- Carries one motor and propeller of a quadcopter, and houses the motor's wires.
- All positions are measured outward from the arm's hinge:
  - root socket, 16 mm bore, from 16 to 30.4 mm, with a horizontal M3 screw at 23 mm that fixes the tube's angle; it passes through one wall only, from the left on half the arms and from the right on the others
  - support clip for a 16 mm tube, centred at 37 mm
  - two motor clamps, 16 mm bore and 6 mm long, centred at 268 and 314 mm
  - a 2 mm pin rising from below in the inner clamp, at 268 mm
- Rotor axis at 291 mm; it must stay upright.
- Three 2.3 mm wires run the whole length, and a 14.5 mm soft bush is pushed into the outer end.
- Load at the rotor: 24.5 N, upward or sideways.
- Light weight matters. Used outdoors.
- 80 needed each year.

The clip and clamps settle the outside at 16 mm, so the wall and the material are what remain to choose.

A 1 mm wall in aluminium 6061-T6 leaves a section modulus of 123 mm³ at the root screw's holes. The sideways load gives at most 24.5 × 268 / 123 = 53 MPa there, far below the yield of about 240 MPa. Upward, the tube bends about 1.5 mm. It weighs 38 g, and its 14 mm bore passes the wires easily and squeezes the bush by 0.5 mm.

Carbon tube would save about 16 g, but its edges can split at the holes.

The tube is sawn to 301 mm, which ends it flush with the outer clamp. A 3.1 mm hole crosses both walls 7 mm from the root. A 2.1 mm hole goes through the lower wall only, 252 mm from the root. Both are drilled in one jig, because the angle between them sets the rotor upright. Anodising follows.

The model, in CadQuery:

```python
"""Arm tube, along z from its root end, which lies 16 mm out from the hinge. Its underside faces +x."""

import cadquery as cq

KEY_HOLE = 2.1
TUBE_D = 16
TUBE_WALL = 1
MOTOR_R, PIVOT_R = 325, 34
MOTOR_AT = MOTOR_R - PIVOT_R
ARM_START = 16
CLOCK_AT = 23
CLOCK_HOLE = 3.1
CLAMP_PITCH = 46
CLAMP_T = 6
ARM_LENGTH = MOTOR_AT + (CLAMP_PITCH + CLAMP_T) / 2 - ARM_START
ARM_KEY_AT = MOTOR_AT - CLAMP_PITCH / 2  # under the inner clamp
d = TUBE_D
length = ARM_LENGTH
cross_holes = [CLOCK_AT - ARM_START]
cross_d = CLOCK_HOLE
key_hole = ARM_KEY_AT - ARM_START

tube = cq.Workplane("XY").circle(d / 2).circle(d / 2 - TUBE_WALL).extrude(length)
cross = (
    cq.Workplane("XZ")
    .pushPoints([(0, z) for z in cross_holes])
    .circle(cross_d / 2)
    .extrude(d, both=True)
)
key = cq.Workplane("YZ").center(0, key_hole).circle(KEY_HOLE / 2).extrude(d)

result = tube.cut(cross).cut(key)
```
